Three molybdenum rods, 1 mm in diameter, carry the filaments of an ion gauge. Design the insulator that keeps them parallel and at the right spacing, as one replaceable unit.

The rods stand parallel to the gauge's axis at a radius of 12.7 mm, 51.4° apart. Each sits in a copper eyelet, 1.8 mm across outside with a 2.8 mm head, which is brazed into this piece. Heights are from the rods' lower ends: clamps reach up to 4.0 mm, and the filaments begin at 10.2 mm. The grid's band is at a radius of 9.8 mm, the port wall at 17.5 mm. Two live grid pins stand on the rods' own circle, 154° to either side of the middle rod, and reach up to 9.2 mm.

Only the filament's own 4 V stands between the rods. Metal evaporates nearby. Bakes reach 450 °C in ultra-high vacuum, with more heat coming down the rods. 1,500 a year.

Heat, vacuum and brazing leave a dense ceramic, so I take alumina, pressed, fired and ground flat. A full ring would be simple to press but would run into the grid pins. An arc of 128° covers the three rods and ends about 2.8 mm beyond the outer ones.

It is 4 mm wide on the 12.7 mm radius, so its inner edge is at 10.7 mm, 0.9 mm from the band, and its outer edge at 14.7. Each side of a hole keeps about 1 mm of ceramic. At 3.5 mm thick it fits between clamps and filaments and guides each rod over more than three rod diameters.

The holes are 1.9 mm for the 1.8 mm eyelets, drilled with diamond after firing because the rods' spacing must match fixed pins. Their walls are then metallised with molybdenum-manganese and nickel-plated, since the braze does not wet bare alumina; this takes 0.03 mm of the 0.1 mm play. The faces between the holes stay bare, or the coat would join the rods. The upright corners have a 0.3 mm radius against chipping. Evaporated metal may coat the piece, but then it bridges only 4 V.

The model, in OpenSCAD:

```openscad
// Holder. The z axis is the gauge's axis; z = 0 is the underside, 4.7 mm above the rods' lower ends.

$fn = 96;

PIN_CIRCLE_R = 12.7;
PIN_STEP = 360 / 7;
CERAMIC_PLAY = 0.1;
HOLDER_T = 3.5;
HOLDER_W = 4;
HOLDER_SPAN = 128;
HOLDER_ROUND = 0.3;
EYELET_D = 1.8;

ARC_STEPS = 128;
eps = 0.01;

function arc(r, from, to) = [
    for (i = [0 : ARC_STEPS])
        let (a = from + (to - from) * i / ARC_STEPS)
        r * [cos(a), sin(a)]
];

module arc_band(r, width, span) {
    polygon(concat(
        arc(r + width / 2, -span / 2, span / 2),
        arc(r - width / 2, span / 2, -span / 2)
    ));
}

module holder() {
    difference() {
        linear_extrude(HOLDER_T)
            offset(r = HOLDER_ROUND)
                offset(delta = -HOLDER_ROUND)
                    arc_band(PIN_CIRCLE_R, HOLDER_W, HOLDER_SPAN);

        for (i = [-1 : 1])
            rotate([0, 0, i * PIN_STEP])
                translate([PIN_CIRCLE_R, 0, -eps])
                    cylinder(h = HOLDER_T + 2 * eps, d = EYELET_D + CERAMIC_PLAY);
    }
}

holder();
```
